A small gear drives the sensor that tells a self-driving truck's safety system where its wheel points. If the gear drops off, that reading is lost. Design what keeps it on the shaft.

Datum: shaft axis and the shaft's end, which points down.
- Shaft: 10 mm diameter, M4 thread 10 deep in its end.
- Gear: steel, keyed, bore 10 with a keyway reaching 6.4 from the axis. It rests on a shoulder above and ends 1 mm beyond the shaft. Its end face is flat to at least 18 from the axis.
- Screw tension: up to 3 kN.

Keep the stack below the gear short. Vibration from floor joints is constant. 200 a year.

The gear stands 1 mm past the shaft's end, so a plain disc under an M4 screw bears on the gear alone and draws it up to its shoulder. No spacer is needed.

The diameter is 16. It has to reach well past the keyway at 6.4 from the axis, so that it bears on the gear all the way round, and a radius of 8 does that. At 3 kN the contact is only about 25 MPa.

A countersunk screw keeps the stack short. Its head is 2.5 high, so a 3 mm disc takes it whole and nothing but the disc stands below the gear. The cone also centres the disc on the shaft. An M4 × 10 then has about 6 mm of thread in the shaft.

It is turned from free-cutting 11SMnPb30 bar, countersunk and zinc plated. The load asks for nothing better. Threadlocker on the screw answers the vibration.

The part in FreeCAD (millimetres):

```python
"""Encoder washer. z = 0 is its face on the gear, 1 mm beyond the shaft's end; z points away from the shaft, which is down on the truck."""

import FreeCAD as App
import Part
from FreeCAD import Vector

CLEAR = {3: 3.4, 4: 4.5, 5: 5.5, 6: 6.6, 8: 9, 10: 11, 12: 13.5, 16: 17.5}


def boss(d, z0, z1):
    return Part.makeCylinder(d / 2, z1 - z0, Vector(0, 0, z0))


def sunk(part, points, size, z, depth):
    """Holes for ISO 10642 countersunk screws, down from the face at z."""
    for x, y in points:
        hole = Part.makeCylinder(CLEAR[size] / 2, depth, Vector(x, y, z - depth))
        cone = Part.makeCone(0, 2.24 * size / 2, 1.12 * size, Vector(x, y, z - 1.12 * size))
        part = part.cut(hole).cut(cone)
    return part


part = boss(16, 0, 3)
part = sunk(part, [(0, 0)], 4, 3, 3)

result = part.removeSplitter()
Part.show(result)
```
